In an oil diffusion pump, hollow stages stand on one another round an 80 mm vapour tube. This one forms a downward ring jet over the stage below, and feeds vapour to the stage above.

Datum: the flat seat of the stage below.

- That stage's neck is Ø255. It runs down 49 mm, past its vapour holes, to a shoulder that slopes 30° below level out to Ø300, with an outer corner of radius 8.
- The stage above needs a flat seat at +142. It fits round this part with a bore of Ø155.8, 18 mm deep, then flares at 30° from the axis.
- Both ring gaps: 3 to 5 mm, with more hole area than gap area.
- At least 25 mm to the pump's 400 mm bore.
- Vapour at 245 °C; pressed down with 65 N.
- It must lift off for washing.
- 200 needed a year.

One spun shell can be seat, feed pipe and nozzle at once. Aluminium 3003 spins easily, stays light to lift out and stands 245 °C under a mere 65 N. I use a 2 mm wall with 6 mm corners, three times the wall, so the metal meets no sharp bend.

At the bottom the shell lies flat on the seat below and fits over its neck for 18 mm with 0.4 mm of play a side. Then it flares at 30° from the axis, to a lip of 167 mm inside radius. This leaves 4 mm over the shoulder below, and 31 mm to the pump's wall.

At the top is the next seat, round a 101 mm hole that the tube passes with 10.5 mm to spare a side. The stage above closes round the tube and covers this hole, so vapour leaves only through the neck. The neck is Ø155, with a shoulder out to Ø200 that makes the next 4 mm gap. Eighteen 16 mm holes, just below the next stage's fit, feed it. They have 1.4 times the gap's area, so the gap sets the flow.

The model, in FreeCAD:

```python
"""Third stage. z = 0 is the underside of its top seat; the seat of the stage below, the brief's datum, is at z = -140."""

import math

import FreeCAD as App
import Part
from FreeCAD import Vector

FLOOR = 88
SPUN, SPUN_R = 2, 6  # wall and corner radius
JET_ANGLE, SHOULDER_ANGLE = 30, 60  # from the axis
SEAT_W, SPIGOT_H, SPIGOT_GAP = 25, 18, 0.4
NECK_H, NECK_Z, SHOULDER_W = 48, -32, 22.5  # these leave ring gaps of 4
BASE_R, BASE_H, THIRD_R, THIRD_TOP = 148, 388, 98, 618
THIRD_LIP = 167
VAPOUR_HOLE = 16
THIRD_HOLES = 18


def drop(width, angle=JET_ANGLE):
    """Height of a cone that widens by so much."""
    return width / math.tan(math.radians(angle))


def stage_head(r):
    """Top of a stage of radius r: flat seat for the next one, neck, shoulder of the ring gap."""
    neck = r - SHOULDER_W
    return [(neck - SEAT_W, 0), (neck, 0), (neck, -NECK_H), (r, -NECK_H - drop(SHOULDER_W, SHOULDER_ANGLE))]


def stage_foot(r_below, z, lip):
    """Foot of a stage: it lies on the seat below at height z, fits over the neck, and flares into the skirt."""
    r = r_below - SHOULDER_W + SPUN + SPIGOT_GAP
    return [(r, z), (r, z - SPIGOT_H), (lip, z - SPIGOT_H - drop(lip - r))]


BASE_TOP = FLOOR + BASE_H
THIRD_KNEE = BASE_TOP + SPUN
THIRD = stage_head(THIRD_R) + [(THIRD_R, THIRD_KNEE - THIRD_TOP)] + stage_foot(BASE_R, THIRD_KNEE - THIRD_TOP, THIRD_LIP)


def left(direction):
    """Left-hand normal of a direction in the XZ plane."""
    return Vector(-direction.z, 0, direction.x)


def rounded_line(corners, distance):
    """Edges, start and end of the line with rounded corners, moved to its left by distance."""
    points = [Vector(r, 0, z) for r, z in corners]
    start = points[0] + left((points[1] - points[0]).normalize()) * distance
    end = points[-1] + left((points[-1] - points[-2]).normalize()) * distance
    edges = []
    last = start
    for before, corner, after in zip(points, points[1:], points[2:]):
        u = (corner - before).normalize()
        v = (after - corner).normalize()
        half = u.getAngle(v) / 2
        setback = SPUN_R * math.tan(half)
        a = corner - u * setback + left(u) * distance
        b = corner + v * setback + left(v) * distance
        middle = corner + (v - u).normalize() * (SPUN_R / math.cos(half) - SPUN_R)
        middle = middle + left((u + v).normalize()) * distance
        edges += [Part.makeLine(last, a), Part.Arc(a, middle, b).toShape()]
        last = b
    edges.append(Part.makeLine(last, end))
    return edges, start, end


def spun_section(corners, wall):
    inner, inner_start, inner_end = rounded_line(corners, 0)
    outer, outer_start, outer_end = rounded_line(corners, wall)
    foot = Part.makeLine(inner_end, outer_end)
    head = Part.makeLine(outer_start, inner_start)
    return Part.Face(Part.Wire(inner + [foot] + outer[::-1] + [head]))


def radial(count):
    """Directions outward round the axis."""
    angles = [math.radians((k + 0.5) * 360 / count) for k in range(count)]
    return [Vector(math.cos(a), math.sin(a), 0) for a in angles]


def spun(corners, wall=SPUN):
    return spun_section(corners, wall).revolve(Vector(0, 0, 0), Vector(0, 0, 1), 360)


part = spun(THIRD)
for direction in radial(THIRD_HOLES):
    part = part.cut(Part.makeCylinder(VAPOUR_HOLE / 2, THIRD_R, Vector(0, 0, NECK_Z), direction))

result = part
Part.show(result)
```
